Body of a magnetic welding carriage; 300 a year; spatter. Datum: plate z0, x toward stiffener, y along seam. Mm.

- Side faces x−48, x86: axle bearings ⌀26×8 (flange 2) at y−80, y85.1, z25; shaft bushes ⌀12 at y0, z50; cover M4 y−55, y100, z68; bottom-plate M4 y±40, z22 (bottom plate seats against the rim at z7).
- x−48: M5 y−57, y62, z21. x86: M6 plunger y14, ⌀6 pin y−14, z50.
- Ends y−155, y126: M6 x−25, x60, z37.5; M12×1 x19, z16.5; M4 x−25, x60, z16.
- Top z80: worm housing ⌀36 (45,61), 4×M4 on ⌀47; M4 (−29,34), (−11,75), (70,32), (9,32); cable ⌀12 (66,101).
- Post ⌀25 (15,0): M8 from below, cross-pin 5×36 along x, z77.5; 35 N m.
- Slide: face y−92, M5 x−33, x−17, x−1, z70.5; occupies z50 upward ahead.
- Magnet pins ⌀6 (−12,−31.5), (−12,36.5), top z73; magnet gear rises to z72.9.
- Wheels: 128 N each.

Many interfaces at fixed heights, open access from below and 300 a year point to a sand casting in A356, milled where parts seat. It is a tub, open at the bottom.

- The room inside has 1.5 degrees of draft and 3 mm radii, so the pattern leaves the sand cleanly.
- Side walls are 5.5 mm at the rim, and about 6 mm at the axles, as deep as the bearing behind its flange.
- End walls are 9 mm, which gives the M6 screws 1.4 diameters of thread.
- The deck is 6 mm. Its underside at z 74 leaves 1.1 mm above the raised magnet gear.
- Ahead of y −92 the top steps down to z 50 to seat the slide.
- The post stands in a socket 17 mm deep, in a boss of 17 mm radius. A moment of 35 N m along the seam presses its wall with 6 x 35,000/(25 x 17²) = 29 MPa at most. A slot in the deck takes the cross-pin and stops the post turning.

The model, in build123d:

```python
"""Chassis."""

import math
from build123d import *

X, Y, Z = Vector(1, 0, 0), Vector(0, 1, 0), Vector(0, 0, 1)
UP, DOWN = (Align.CENTER, Align.CENTER, Align.MIN), (Align.CENTER, Align.CENTER, Align.MAX)
CLEAR = {3: 3.4, 4: 4.5, 5: 5.5, 6: 6.6, 8: 9, 10: 11}
SINK = {3: 6.8, 4: 9, 5: 11.2, 8: 18}
LEAD_IN = 0.5
BEARING_FIT = 0.01
UNDERSIZE = 0.02  # reamers for dowels that are pressed in
LEFT, RIGHT = -48, 86
FRONT, STEP, REAR = -155, -92, 126
RIM, NOSE, DECK = 7, 50, 80
SIDE_WALL, END_WALL, STEP_WALL, DECK_T = 5.5, 9, 7, 6
DRAFT, CAST_R = 1.5, 3
SIDES, SIDE_EDGE = ((LEFT, -X), (RIGHT, X)), 0.8
BOTTOM_SCREW_Y = (-40, 40)
BOTTOM_SCREW_Z = 22
BOTTOM_TAB_X = (-25, 60)
BOTTOM_TAB_SCREW_Z = 16
BOTTOM_SCREWS = [*[(Vector(x, y, BOTTOM_SCREW_Z), way) for x, way in SIDES for y in BOTTOM_SCREW_Y],
                 *[(Vector(x, y, BOTTOM_TAB_SCREW_Z), way) for y, way in ((FRONT, -Y), (REAR, Y)) for x in BOTTOM_TAB_X]]
WIRE_WAY = (66, 101)
WIRE_WAY_D = 12
SWITCH_X = 19
SWITCH_Z = 16.5
SWITCH_D = 12
COVER_SCREW_Y = (-55, 100)
COVER_SCREW_Z = 68
WHEEL_D = 50
AXLE_Z = WHEEL_D / 2
CHAIN_PITCH = 6.35
CHAIN_SPAN = 26
WHEELBASE = CHAIN_SPAN * CHAIN_PITCH
FRONT_AXLE = -80
REAR_AXLE = FRONT_AXLE + WHEELBASE
AXLES = FRONT_AXLE, REAR_AXLE
AXLE_BEARING_D = 26
PILLAR_Y = (-57, 62)
PILLAR_Z = 21
MODULE = 1.5
WHEEL_TEETH = 20
WORM_PD = 18
HELIX = math.degrees(math.asin(MODULE / WORM_PD))
WHEEL_PD = MODULE * WHEEL_TEETH / math.cos(math.radians(HELIX))
WORM_CENTRES = round((WORM_PD + WHEEL_PD) / 2, 1)
WORM_X, WORM_Y = 45, REAR_AXLE - WORM_CENTRES
QUILL_D = 36
QUILL_PCD = 47
LIFT_Z = 50
LIFT_BUSH = 12
MAGNET_Y = 2.5
HANGER_X = -12
GUIDE_PIN_D, GUIDE_PIN_L, GUIDE_PIN_SPAN, GUIDE_PIN_Z, GUIDE_BOSS_Z = 6, 40, 68, 33, 64
DETENT_R = 14
STOP_PIN_D = 6
ARM_Z = 37.5
ARM_SCREW_X = -25, 60
BOX_SCREWS = [(-29, 34), (-11, 75), (70, 32)]
DECK_EARTH_AT = (9, 32)
SLIDE_W = 58
FOOT_SCREWS = [(u, 8.5) for u in (-19, -35, -51)]
CROSS_X = -52
CROSS_Z = NOSE + SLIDE_W / 2
CROSS = Plane((CROSS_X, STEP, CROSS_Z), x_dir=-X, z_dir=-Y).location
POST_X = 15
POST_D = 25
POST_SEAT = 17
POST_PLAY = 0.1
POST_BOSS_Z = 56.5
POST_BOSS_R = 17
POST_KEY_D = 5
POST_KEY_L = 36


def at(point, way=Z, x_dir=None):
    """The place at a point whose Z looks that way."""
    return Plane(point, x_dir=x_dir, z_dir=way).location


def span(x0, x1, y0, y1, radius=0, mode=Mode.ADD):
    """A rectangle between limits, in the open sketch."""
    with Locations(((x0 + x1) / 2, (y0 + y1) / 2)):
        if radius:
            RectangleRounded(x1 - x0, y1 - y0, radius, mode=mode)
        else:
            Rectangle(x1 - x0, y1 - y0, mode=mode)


def drilled(d, depth):
    Cylinder(d / 2, depth, align=DOWN, mode=Mode.SUBTRACT)


def seat(d, depth, mouth=None):
    """A bore with a lead-in, or with a countersink as wide as mouth."""
    mouth = mouth or d + 2 * LEAD_IN
    drilled(d, depth)
    Cone(d / 2, mouth / 2, (mouth - d) / 2, align=DOWN, mode=Mode.SUBTRACT)


BOSSES = [(POST_X, 0, POST_BOSS_Z, POST_BOSS_R), *[(HANGER_X, MAGNET_Y + side * GUIDE_PIN_SPAN / 2, GUIDE_BOSS_Z, 7) for side in (-1, 1)]]  # under the deck: x, y, z, radius


def make_chassis_casting(stock=0):
    """The tub as cast, with stock on the faces that are milled."""
    ceiling, flare = DECK - DECK_T, stock * math.tan(math.radians(DRAFT))
    with BuildPart() as room:
        for front, top in ((FRONT + END_WALL, NOSE - DECK_T), (STEP + STEP_WALL, ceiling)):
            with BuildSketch(Plane.XY.offset(RIM - stock)):
                span(LEFT + SIDE_WALL - flare, RIGHT - SIDE_WALL + flare, front - flare, REAR - END_WALL + flare)
            extrude(amount=top - RIM + stock, taper=DRAFT)
        fillet([e for e in room.edges() if e.center().Z > RIM + 1], CAST_R)
    with BuildPart() as tub:
        with BuildSketch(Plane.YZ.offset(LEFT - stock)):
            span(FRONT - stock, REAR + stock, RIM - stock, NOSE + stock)
            span(STEP - stock, REAR + stock, RIM - stock, DECK + stock)
        extrude(amount=RIGHT - LEFT + 2 * stock)
        if stock:
            draft(tub.faces().filter_by(Axis.Z, reverse=True), Plane.XY.offset(DECK + stock), 1)
            fillet(tub.edges().filter_by(Axis.X).sort_by_distance((0, STEP, NOSE))[0], CAST_R)
        add(room.part, mode=Mode.SUBTRACT)
        for x, y, z, r in BOSSES:
            with Locations((x, y, z - stock)):
                Cone(r - 0.1 * stock, r + 0.1 * (ceiling - z), ceiling - z + stock, align=UP)
        fillet([e for e in tub.edges().filter_by(GeomType.CIRCLE) if e.is_closed and abs(e.arc_center.Z - ceiling) < 0.01], CAST_R)
    return tub.part


def post_key_slot():
    with BuildSketch(Plane.XY.offset(DECK), mode=Mode.PRIVATE) as slot, Locations((POST_X, 0)):
        SlotCenterToCenter(POST_KEY_L, POST_KEY_D + POST_PLAY)
    return slot.sketch


with BuildPart() as chassis:
    add(make_chassis_casting())
    chamfer([edge for end in (0, -1) for edge in chassis.faces().sort_by(Axis.X)[end].edges()], SIDE_EDGE)
    for x, way in SIDES:
        with Locations(*[at((x, y, AXLE_Z), way) for y in AXLES]):
            seat(AXLE_BEARING_D - BEARING_FIT, 10)  # M7
        with Locations(at((x, 0, LIFT_Z), way)):
            seat(LIFT_BUSH, 10)
        with Locations(*[at((x, y, COVER_SCREW_Z), way) for y in COVER_SCREW_Y]):
            drilled(4, 10)
    with Locations(at((RIGHT, DETENT_R, LIFT_Z), X)):
        drilled(6, 10)  # ball plunger
    with Locations(at((RIGHT, -DETENT_R, LIFT_Z), X)):
        seat(STOP_PIN_D - UNDERSIZE, 10)
    for y, way in ((FRONT, -Y), (REAR, Y)):
        with Locations(*[at((x, y, ARM_Z), way) for x in ARM_SCREW_X]):
            drilled(6, 12)
        with Locations(at((SWITCH_X, y, SWITCH_Z), way)):
            drilled(SWITCH_D, 12)
    with Locations(*[CROSS * Pos(u, v) for u, v in FOOT_SCREWS]):
        drilled(5, 12)
    with Locations((POST_X, 0, DECK)):
        seat(POST_D + POST_PLAY, POST_SEAT)
    extrude(post_key_slot(), amount=-POST_KEY_D - POST_PLAY, mode=Mode.SUBTRACT)
    with Locations(at((POST_X, 0, POST_BOSS_Z), -Z)):
        seat(CLEAR[8], DECK - POST_BOSS_Z, SINK[8])
    with Locations((WORM_X, WORM_Y, DECK)):
        seat(QUILL_D, DECK_T)
        with PolarLocations(QUILL_PCD / 2, 4):
            drilled(4, DECK_T)
    with Locations(*[(x, y, DECK) for x, y in (*BOX_SCREWS, DECK_EARTH_AT)]):
        drilled(4, DECK_T)
    with Locations((*WIRE_WAY, DECK)):
        seat(WIRE_WAY_D, DECK_T)
    with Locations(*[at(point, way) for point, way in BOTTOM_SCREWS]):
        drilled(4, 10)
    with Locations(*[at((LEFT, y, PILLAR_Z), -X) for y in PILLAR_Y]):
        drilled(5, 10)
    with Locations(*[at((HANGER_X, MAGNET_Y + side * GUIDE_PIN_SPAN / 2, GUIDE_BOSS_Z), -Z) for side in (-1, 1)]):
        seat(GUIDE_PIN_D - UNDERSIZE, GUIDE_PIN_Z + GUIDE_PIN_L - GUIDE_BOSS_Z)

result = chassis.part
```
